- A status light all round a robot's waist, where a turning body meets a fixed bowl. It also keeps dust out of the joint.
- Datum: the swivel axis, and the top of the chassis rim (86 to 88 mm radius), which carries the ring and turns with it.
- Lamps at 82 mm radius shine upward from a board 7.9 mm below the datum. At each of the four chassis posts the board has a notch 13 mm wide, where no lamp can stand.
- The fixed bowl's rim ends 0.7 mm below the datum, at 91.4 to 93.8 mm radius. Don't touch it.
- The body shell's cloth-covered edge lies 3 mm above the datum. The shell's inner radius is 91.7 mm, and it needs centring.
- Chassis posts reach out to 78.5 mm radius.
- The light should look even, without bright dots or rattles.
- 3,000 a year, indoors.

The lamps point up but the light must leave sideways, so the ring is a light guide in clear polycarbonate, moulded in one piece. A 3 mm leg stands over the lamps. At its top a 45° facet turns the light outward through a 3 mm plate; polycarbonate reflects fully beyond about 39°, so the facet needs no coating. The leg ends 5.4 mm above the board, so that the light of neighbouring lamps overlaps: a ray that leaves its lamp at 45° reaches the outer edge about 13 mm to the side. Clear plastic alone would still show each lamp as a dot, so the outer edge is frosted and the rest polished. The lamps need the same spacing all round, also across the notches: 30 of them, 17 mm apart, with each post midway between two.

The outer edge is at 94 mm radius with 1.2 mm rounds. A skirt hangs 4 mm down between chassis and bowl: it centres the ring with 0.2 mm of play and makes the dust path longer. Above, a lip of 91.4 mm radius centres the shell. A bead 0.2 mm high bites into the cloth and stops rattles.

The part in CadQuery (millimetres):

```python
"""Light ring. z runs up the swivel axis from the table; the datum, the top of the chassis rim, is at z = 59 (RING_Z)."""

import cadquery as cq

RIM_R = 88
RING_Z, RING_TOP, RING_R, RING_EDGE = 59, 62, 94, 1.2
RING_SKIRT, RING_LIP, RING_WALL, RING_BEAD = 55, 64.5, 1.8, 0.2
LAMP_R, RING_LEG = 82, 56.5  # the ring's leg ends over the lamps, far enough off for their light to blend
BODY_CURVE = ((94.4, RING_TOP), (93.8, 147), (36, 203), (0, 203))  # Bezier poles: radius, height
CLOTH = 0.5
SHELL_WALL = 2.2
RING_LIP_R = BODY_CURVE[0][0] - CLOTH - SHELL_WALL - 0.3  # the light ring's lip centres the shell

lip, skirt = RING_LIP_R, RIM_R + 0.2  # the skirt centres on the chassis and laps inside the bowl's rim
bead = [(lip + r, RING_TOP + z) for r, z in ((1.3, 0), (1.1, RING_BEAD), (0.8, RING_BEAD), (0.6, 0))]  # bites into the hem, so nothing rattles
near, far = (LAMP_R + side * (RING_TOP - RING_Z) / 2 for side in (-1, 1))
profile = (
    cq.Sketch()
    .polygon([(near, RING_Z), (near + 0.1, RING_LEG), (far - 0.1, RING_LEG), (far, RING_Z),
              (skirt, RING_Z), (skirt + 0.1, RING_SKIRT), (skirt + RING_WALL - 0.1, RING_SKIRT), (skirt + RING_WALL, RING_Z),
              (RING_R, RING_Z), (RING_R, RING_TOP), *bead, (lip, RING_TOP), (lip - 0.2, RING_LIP), (lip - RING_WALL + 0.1, RING_LIP),
              (lip - RING_WALL, RING_TOP), (far, RING_TOP), (near, RING_Z)])
    .vertices(">X")
    .fillet(RING_EDGE)
    .reset()
)
ring = cq.Workplane("XZ").placeSketch(profile).revolve(360, (0, 0, 0), (0, 1, 0))

result = ring
```
